- Stiffens the 8 mm steel base plate of a warehouse robot lengthwise; one on each side, welded upright on the plate.
- Datum: robot's middle plane, wheel axle, top of the base plate.
- Bending: up to 600 N m at mid-length, between supports 210 before and behind the axle.
- Sideways it has the space from 139 (lift, battery and computers) to 157 (wheel reducer). Its outer face lies at 150.
- Two cross ribs, 8 thick and 38 high, are welded to that face, 164 before and behind the axle.
- A 3 mm cable plate is screwed to the same face with M4 screws at -110, 110 and 270 from the axle, 35 up.
- The battery reaches 405 behind the axle, the computers about as far ahead; the base plate ends at 445.
- Dry hall; coated together with the frame.
- 600 a year.

Bending sets the section. A flat bar on edge, 8 thick and 45 high, has 8 · 45²/6 = 2,700 mm³, so 600 N m gives 222 MPa without counting the base plate's help. S235 would be almost at its yield, so the rib is S355.

With its outer face at 150, a thickness of 8 puts the inner face at 142, 3 mm clear of what stands inside it. It also gives the M4 screws, which reach 5 mm past the cable plate, a full thread. The 45 height covers the 38 high cross ribs and leaves 10 mm above the thread centres.

The rib is 810 long, to carry the plate under the battery and the computers. Little moment is left at the ends, so the top corners are cut off by 30. It is a flat profile with three tapped holes: laser cut, tapped, then welded.

CAD program (build123d, mm):

```python
"""Long rib, drawn lying flat: x forward from the wheel axle, y up from the top of the base plate, z to the right from the rib's left face."""

from build123d import *

CENTRE = [(0, 0)]
BASE_T = 8
RIB_L = 810
RIB_H = 45
HARNESS_HOLES = [(y, 35) for y in (-110, 110, 270)]


def boss(d, z0, z1, at=CENTRE, plane=Plane.XY, mode=Mode.ADD):
    with Locations(*[plane.location * Pos(x, y, (z0 + z1) / 2) for x, y in at]):
        Cylinder(d / 2, z1 - z0, mode=mode)


def bore(d, z0, z1, at=CENTRE, plane=Plane.XY):
    boss(d, z0, z1, at, plane, Mode.SUBTRACT)


with BuildPart() as rib:
    with BuildSketch() as outline:
        Rectangle(RIB_L, RIB_H, align=(Align.CENTER, Align.MIN))
        chamfer(outline.vertices().group_by(Axis.Y)[-1], 30)
    extrude(amount=BASE_T)
    bore(4, 0, BASE_T, HARNESS_HOLES)

result = rib.part
```
